- Hollow shaft between the turn reducer and the turret of a wafer robot. Datum: the reducer's output face, z up.
- Reducer: output Ø62 mm, eight M4 on Ø46 mm, centring recess Ø31 × 1 mm. Its Ø26 mm input spins inside and stands 1 mm proud.
- Stop dog: a half ring, bore Ø36.2 mm, screwed down by four of those M4 with its underside at z 11 mm.
- Turret drum: floor at z 242 mm, 8 mm thick, bore Ø36 mm, six M4 on Ø50 mm.
- Inside: cables and hoses within Ø17 mm, twisting ±170°. A fixed Ø19 mm liner reaches up to z 3 mm.
- Loads: 56 N m drive peak; an estimated 97 N m when the dog hits its stop with the arms folded; about 18 kg of turret and arms.
- The load is up to 602 mm from the axis, so twist matters.
- 300 a year, in cleanroom air.

Twist in this shaft shows at the load, 602 mm out, so I make it of 304 stainless. Its waist is Ø36 mm outside and Ø25 mm inside. At 56 N m, the 223 mm between the flanges wind up by 56 × 0.223 / (77 GPa × 1.26 × 10⁻⁷ m⁴) = 1.3 mrad. Aluminium of the same section would give about three times that. Strength is no issue: 97 N m causes 14 MPa of shear.

The bore leaves 4 mm round the cable bundle and 3 mm round the fixed liner. At the foot it opens to Ø28 mm for 2 mm, clear of the reducer's spinning input.

Flanges of Ø62 mm stand only where screws need them. The foot is 11 mm thick and so carries the dog at its height; the 8 mm head is tapped for the drum. A 0.8 mm pilot centres the shaft in the reducer, and its upper end runs 3 mm past the head to centre the drum.

It is turned from both ends and passivated.

The model, in FreeCAD:

```python
"""Turn shaft."""

import math

import FreeCAD as App
import Part
from FreeCAD import Vector

FIT = 0.04
CLEAR = {2: 2.4, 2.5: 2.9, 3: 3.4, 4: 4.5, 5: 5.5, 6: 6.6, 8: 9}


def polar(radius, angles):
    return [(radius * math.cos(math.radians(a)), radius * math.sin(math.radians(a))) for a in angles]


def circle_of(pcd, count, start=0):
    return polar(pcd / 2, [start + 360 * k / count for k in range(count)])


TURN_GEAR = dict(face=19, shaft=26, pilot=31, out_d=62, out_pcd=46, out_n=8)
PILOT_L = 0.8
INPUT_PILOT = 2


def output_holes(gear):
    return circle_of(gear["out_pcd"], gear["out_n"], 180 / gear["out_n"])


SHELF_Z = 84
SHELF_T = 20
SEAT_Z = SHELF_Z + SHELF_T
SHAFT_D, SHAFT_BORE, SHAFT_FOOT, SHAFT_HEAD = 36, 25, 11, 8
SHAFT_Z = SEAT_Z + TURN_GEAR["face"]
SHAFT_PCD = 50
SHAFT_SCREWS = circle_of(SHAFT_PCD, 6, -60)
DRUM_Z = 365
REGISTER = 1
JOURNAL_PILOT = 3


def drill(shape, points, level, d, depth):
    """Drills holes down from level."""
    return shape.cut([disc(d, level - depth, level, p) for p in points])


def disc(d, z0, z1, at=(0, 0)):
    return Part.makeCylinder(d / 2, z1 - z0, Vector(*at, z0))


def lead_in(shape, size, *circles):
    """Chamfers the circular edges given as (diameter, height)."""
    edges = [e for e in shape.Edges if isinstance(e.Curve, Part.Circle)
             and any(abs(2 * e.Curve.Radius - d) < 0.01 and abs(e.Curve.Center.z - z) < 0.01 for d, z in circles)]
    return shape.makeChamfer(size, edges)


length, flange = DRUM_Z - SHAFT_Z, TURN_GEAR["out_d"]
shaft = disc(SHAFT_D - FIT, 0, length + JOURNAL_PILOT).multiFuse([
    disc(flange, 0, SHAFT_FOOT),
    disc(flange, length - SHAFT_HEAD, length),
    disc(TURN_GEAR["pilot"] - FIT, -PILOT_L, 0),
]).removeSplitter()
shaft = shaft.cut(disc(SHAFT_BORE, 0, length + JOURNAL_PILOT))
shaft = shaft.cut(disc(TURN_GEAR["shaft"] + 2, -REGISTER, INPUT_PILOT)).removeSplitter()
shaft = lead_in(shaft, 0.5, (SHAFT_D - FIT, length + JOURNAL_PILOT), (SHAFT_BORE, length + JOURNAL_PILOT), (SHAFT_BORE, INPUT_PILOT))
shaft = drill(shaft, output_holes(TURN_GEAR), SHAFT_FOOT, CLEAR[4], SHAFT_FOOT)
shaft = drill(shaft, SHAFT_SCREWS, length, 4, SHAFT_HEAD)

result = shaft
Part.show(result)
```
